A scented wax block, 72 x 18 x 12 mm, freshens the air in the waste chute of a litter box, and it needs a small tray that the owner can lift out and refill. The tray stands in a seat on a level deck: a recess 80 x 24 mm with 4 mm corners, inside a curb 3 mm high. A turning drum passes 40 mm above the deck at the nearest. Waste falls past one long side, so nothing may stick out over the curb there. The air is damp and holds ammonia, and the only load is the wax. The yearly need is 40,000.

The wax weighs about 14 grams, so the tray only has to locate it, let air reach it and wash clean. Polypropylene resists ammonia and the oils in scented wax, and moulds well at a 1.5 mm wall.

The outside is 79.7 x 23.7 mm at the floor, 0.3 mm under the seat each way, so the tray drops in and lifts out without a clip. The walls are 18 mm high. They rise well above the curb to give fingers a hold, and 4.5 mm above the top of the wax.

Eight slots, 3 mm wide at their foot, cut both long walls from 6 mm above the underside to the open top. Air crosses the block there, while the closed lower part keeps in the first wax that softens and runs, about 1.3 cm³ beside the standing block. A block that melted right through would spill from the slots, since only about 7 of its 15.5 cm³ fit below them, so the wax must be one that stays firm in a warm room. The slots open upward and widen by 2° a side, so the core forms them in a plain two-part mould.

The model, in CadQuery:

```python
"""Scent holder."""

import math
import cadquery as cq

DRAFT = 0.7
PLAY = 0.3
HOLDER = (80, 24, 18)
HOLDER_T = 1.5


def tan(degrees):
    return math.tan(math.radians(degrees))


def widened(w, h, r, z0, z1, draft=DRAFT):
    """A block, w by h with corners r at z0, that widens by draft a side on its way up to z1."""
    grow = (z1 - z0) * tan(draft)
    outline = cq.Sketch().rect(w + 2 * grow, h + 2 * grow).vertices().fillet(r + grow)
    return cq.Workplane("back", origin=(0, 0, z1)).placeSketch(outline).extrude(z1 - z0, taper=draft)


def slot(w, h, z0, z1, draft):
    """A sharp-cornered pocket, w by h at z0, that widens by draft a side on its way up to z1."""
    grow = 2 * (z1 - z0) * tan(draft)
    return (
        cq.Workplane("XY", origin=(0, 0, z0))
        .rect(w, h)
        .workplane(offset=z1 - z0)
        .rect(w + grow, h + grow)
        .loft(ruled=True)
    )


length, width, height = HOLDER
pocket = widened(length - PLAY - 2 * HOLDER_T, width - PLAY - 2 * HOLDER_T, 4 - HOLDER_T, HOLDER_T, height + 1)
notch = slot(3, width + 4, 6, height + 1, draft=2).val()
notches = cq.Workplane("XY").rarray(8, 1, 8, 1).eachpoint(lambda loc: notch.moved(loc))

holder = widened(length - PLAY, width - PLAY, 4, 0, height).cut(pocket).cut(notches)

result = holder
```
